- Housing between a robot's tool plate and its jaw mechanism; 10 a year.
- Datum: centre of the tool plate's face; z outward, y along the jaws' travel.
- Tool plate ISO 9409-1-50-4-M6: recess 31.5, four M6 on a 50 circle at 45°, a 6 mm dowel standing 4 out at (0, 25).
- Mechanism, hung from a cover at z = 61: x ±34, y -75.5 to 73, z 14 to 61. Its front end plate has square edges at (±33.5, 73); behind y -65 there are only gears, within x ±22.5. It keeps the grip force within itself.
- The cover is 80 × 160, with M3 screws at (±35.5, ±75.5).
- Cables enter through an M12 gland in the back at (29, -49). A camera lead leaves by another on the side x = -40, at y 40, z 16.
- Camera bracket on that side: two M4 at (y 5.7, z 32.1) and (-1.3, 20.0).
- Load: 10 kg held 102 out; 36 N m peak about z.
- Water gets in past the jaws and must run out when the gripper points up.

With the mechanism carrying its own grip force, this is only a stiff box, so it is milled from a block of 6061-T6 with 4 mm walls and a 5 mm floor.

The load bends the joint at the tool plate by 98 N × 0.102 m = 10 N m. Four M6 screws share that, with at most 200 N on any one. The 36 N m twist puts 1.4 kN on the dowel, or 60 MPa on its hole in the floor. A 4 mm pilot on the back finds the plate's recess.

The pocket's corners have an 8 mm radius. A cutter likes that, and it leaves 1.1 mm of metal beside the cover's M3 threads, which would break into a square corner. The room is 72 × 152, so the mechanism clears the end wall by 0.5. In the front corners, the end plate's edges pass the radius by 0.57. A 9 mm radius would leave only 0.15 there, and M3 screws can shift by 0.2 in their holes.

Four 7 mm drains sit in the corners of the floor, where water collects. The 9 mm between floor and mechanism is for cables.

The part in build123d (millimetres):

```python
"""Gripper body."""

import math
from build123d import *

PITCH = {2.5: 0.45, 3: 0.5, 4: 0.7, 5: 0.8, 6: 1, 8: 1.25, 10: 1.5, 12: 1.5, 16: 1.5, 20: 1.5}
TAP_DRILL = {2.5: 2.05, 3: 2.5, 4: 3.3, 5: 4.2, 6: 5, 8: 6.8, 10: 8.5, 12: 10.5, 16: 14.5, 20: 18.5}
CLEARANCE = {2.5: 2.9, 3: 3.4, 4: 4.5, 5: 5.5, 6: 6.6, 8: 9, 10: 11}
COUNTERBORE = {3: 6, 4: 7.5, 5: 9.5, 6: 11, 8: 14}
LEAD_IN = 0.5
SLIP = 0.04
TOOL_PCD, TOOL_PILOT = 50, 31.5
GRIPPER = (80, 160, 61)
GRIP_WALL = 4
GRIP_FLOOR = 5
GRIP_SCREWS, GRIP_GLAND = [(x, y) for x in (-35.5, 35.5) for y in (-75.5, 75.5)], (29, -49)
GRIP_DRAINS = [(x, y) for x in (-29, 29) for y in (-69, 69)]
EYE_AT = (13, -14, 62)
EYE_LEAN = (30, 35)
EYE_GLAND = (40, 16)
EYE_SCREWS = [(-32, -16), (-32, -30)]


def polar(radius, angle):
    return radius * math.cos(math.radians(angle)), radius * math.sin(math.radians(angle))


def spots(points, z=0, down=False):
    """Places on the level z; a screw there stands head up, or head down."""
    return [Location((x, y, z), (180 * down, 0, 0)) for x, y in points]


def ring(pcd, count, start=0, z=0, down=False):
    return spots([polar(pcd / 2, start + 360 * k / count) for k in range(count)], z, down)


def facing(origin, way, across=None):
    return Plane(origin, x_dir=across, z_dir=way).location


def section(*corners):
    """Half section of a turned piece, from corners (diameter, z) or (diameter, z, chamfer)."""
    at, points = [Vector(c[0] / 2, c[1]) for c in corners], []
    for k, corner in enumerate(corners):
        sides = (at[k - 1], at[(k + 1) % len(at)])
        points += [at[k] + (side - at[k]).normalized() * corner[2] for side in sides] if len(corner) > 2 else [at[k]]
    with BuildSketch(Plane.XZ) as half:
        Polygon(*[(p.X, p.Y) for p in points], align=None)
    return half.sketch


def outline(corners, plane=Plane.XY):
    """A flat outline from corners (x, y) or (x, y, radius)."""
    with BuildSketch(plane) as flat:
        Polygon(*[c[:2] for c in corners], align=None)
        for corner in (c for c in corners if len(c) > 2):
            fillet(flat.vertices().sort_by_distance((*corner[:2], 0))[0], corner[2])
    return flat.sketch


def bore(*corners):
    """A hole below the place where it is put, from its half section."""
    BasePartObject(Solid.revolve(section((0, corners[0][1]), *corners, *([(0, corners[-1][1])] if corners[-1][0] else [])).face(), 360, Axis.Z), mode=Mode.SUBTRACT)


def point(d, z):
    return (d, z), (0, z - d / 2 * math.tan(math.radians(20)))


def tapped(size, depth, through=False):
    bore((size, 0), (size, -depth), *(() if through else ((TAP_DRILL[size], -depth), *point(TAP_DRILL[size], -depth - 2 * PITCH[size]))))


def screw_hole(size, depth, sunk=0):
    bore(*([(COUNTERBORE[size], 0), (COUNTERBORE[size], -sunk)] if sunk else []), (CLEARANCE[size], -sunk), (CLEARANCE[size], -depth))


def drilled(d, depth, blind=False):
    bore((d, 0), *(point(d, -depth) if blind else [(d, -depth)]))


def rounded(length, width, radius, x=0, y=0):
    return [(x + u * length / 2, y + v * width / 2, radius) for u, v in ((1, -1), (1, 1), (-1, 1), (-1, -1))]


TOOL_DOWEL = (0, TOOL_PCD / 2)
EYE_FRAME = facing((-GRIPPER[0] / 2, *EYE_AT[1:]), (0, *polar(1, 90 - EYE_LEAN[0])), (-1, 0, 0))
EYE_WALL = [facing((0, y, z), (1, 0, 0)) for y, z in EYE_SCREWS]
EYE_GLAND_AT = facing((-GRIPPER[0] / 2, *EYE_GLAND), (-1, 0, 0))

with BuildPart() as piece:
    extrude(outline(rounded(*GRIPPER[:2], 2)), GRIPPER[2], dir=(0, 0, 1))
    extrude(outline(rounded(GRIPPER[0] - 2 * GRIP_WALL, GRIPPER[1] - 2 * GRIP_WALL, 8), Plane.XY.offset(GRIP_FLOOR)), GRIPPER[2], dir=(0, 0, 1), mode=Mode.SUBTRACT)  # its corners clear the front end plate
    revolve(section((0, 0), (TOOL_PILOT - SLIP, 0), (TOOL_PILOT - SLIP, -4, LEAD_IN), (0, -4)), Axis.Z)
    with Locations(*ring(TOOL_PCD, 4, 45, GRIP_FLOOR)):
        screw_hole(6, GRIP_FLOOR)
    with Locations((*TOOL_DOWEL, GRIP_FLOOR)):
        drilled(6.1, GRIP_FLOOR)
    with Locations((*GRIP_GLAND, GRIP_FLOOR)):
        tapped(12, GRIP_FLOOR, through=True)
    with Locations(*spots(GRIP_DRAINS, GRIP_FLOOR)):
        drilled(7, GRIP_FLOOR)
    with Locations(*spots(GRIP_SCREWS, GRIPPER[2])):
        tapped(3, 9)
    with Locations(*[EYE_FRAME * at for at in EYE_WALL]):
        tapped(4, GRIP_WALL, through=True)
    with Locations(EYE_GLAND_AT):
        tapped(12, GRIP_WALL, through=True)

result = piece.part
```
